A spring housing rocks between two brackets on a robot's frame. One pin on each side carries it. Design that pin.

Measure from the bracket's inner face, outward positive. The bracket is 36 mm thick with a 60 mm bore right through. Inboard lies a sealed spherical roller bearing, 50 x 90 x 28 mm, whose inner ring must sit from -3 to -31 mm. The housing leaves room behind it down to -34 mm. The pin stands still in the bracket, and the inner ring stands still on the pin. Outside the bracket there is free space.

The springs pull with up to 38.4 kN, half on each pin, many times an hour. Pin and bearing are put together on a bench, before the bracket is fitted. The pin's outer end gets hosed. With two to a robot, we need 800 a year.

Each pin takes 19.2 kN at the bearing's middle, 14 mm from the step between its two diameters. That is 269 Nm, and on the 49.4 mm that the undercut leaves there only 23 MPa. Even if the undercut's small radius trebles that, it is little for this steel. The bearing's bore sets the size, not strength.

The pin is turned from quenched and tempered 42CrMo4 and its seats are ground. The bearing seat is 0.024 mm over size, so that the ring doesn't creep under the rocking load. The bracket seat is 60.06 mm, a press fit that needs no other fastening.

The larger diameter runs 3 mm past the bracket and forms the shoulder for the inner ring. A head of 90 x 5 mm stops against the bracket's outer face when the pin is pressed in, so the ring's position needs no measuring. The head is painted against water. A chamfer of 0.8 mm at the inner end leads the bearing on.

From -3 to 0 mm the larger diameter is two cones. A plain 60.06 mm step would enter the bracket with a sharp edge, which shaves the bore and costs the press fit its grip. That edge would also stand 5 mm above the bearing seat, high enough to rub on the bearing's seal, which rocks with the housing. The first cone rises from 57 mm to 59.8 mm at -1.5 mm: it still backs the inner ring and stays clear of the seal. The second rises at only 5° a side, to 60.06 mm at 0 mm, and leads the pin in.

A grinding wheel can't cut a sharp inner corner. So each seat ends in an undercut, 2.5 mm wide and 0.3 mm deep with a radius of 0.6 mm, and ring and head lie flat. It also reaches 0.1 mm into the face beside it. Without that, the radius under the head would ride on the edge of a bore that has no chamfer, and hold the head about 0.1 mm off. The one under the head leaves 33.5 mm of press fit in the bracket.

The model, in OpenSCAD:

```openscad
// Trunnion pin.

$fn = 192;

LEAD_IN = 0.8;
M5 = 0.024;
HORN = 212;
CAN_BOSS = [60, 209];
TRUNNION_T = 36;
TRUNNION_PIN = [60, 90, 5];
TRUNNION_BEARING = [50, 90, 28];
UNDERCUT = [2.5, 0.3, 0.2, 0.6];  // width, depth in the seat, depth in the face before the radius halves it, radius

TRUNNION_GAP = HORN - CAN_BOSS[1];
TRUNNION_CONES = [[57, -TRUNNION_GAP], [59.8, -TRUNNION_GAP / 2]];  // where each begins: diameter, height. They clear the seal and lead the pin in

bearing_seat = TRUNNION_BEARING[0] + M5;
bracket_seat = TRUNNION_PIN[0] + 0.06;
bottom = -TRUNNION_GAP - TRUNNION_BEARING[2];
top = TRUNNION_T + TRUNNION_PIN[2];

// The profile of the shaft, chamfered at both ends.
module profile() {
    polygon([
        [0, bottom],
        [bearing_seat / 2 - LEAD_IN, bottom],
        [bearing_seat / 2, bottom + LEAD_IN],
        [bearing_seat / 2, -TRUNNION_GAP],
        for (cone = TRUNNION_CONES) [cone[0] / 2, cone[1]],
        [bracket_seat / 2, 0],
        [bracket_seat / 2, TRUNNION_T],
        [TRUNNION_PIN[1] / 2, TRUNNION_T],
        [TRUNNION_PIN[1] / 2, top - LEAD_IN],
        [TRUNNION_PIN[1] / 2 - LEAD_IN, top],
        [0, top]
    ]);
}

// Frees the inner corner where a ground seat of this diameter ends at a face.
module undercut(d, face) {
    wide = UNDERCUT[0];
    deep = UNDERCUT[1];
    into = UNDERCUT[2];
    radius = UNDERCUT[3];
    slope = atan(2 * into / (2.3 + deep));

    translate([d / 2, face])
        hull() {
            // touches the seat's flank and the sloping one in the face
            translate([radius - deep, into - radius * tan(slope) - radius / cos(slope)])
                circle(radius);
            polygon([[2.3, -into], [-deep, 1 - wide], [deep, -wide - 1]]);
        }
}

rotate_extrude()
    difference() {
        profile();
        // the seats of bearing and bracket
        undercut(bearing_seat, -TRUNNION_GAP);
        undercut(bracket_seat, TRUNNION_T);
    }
```
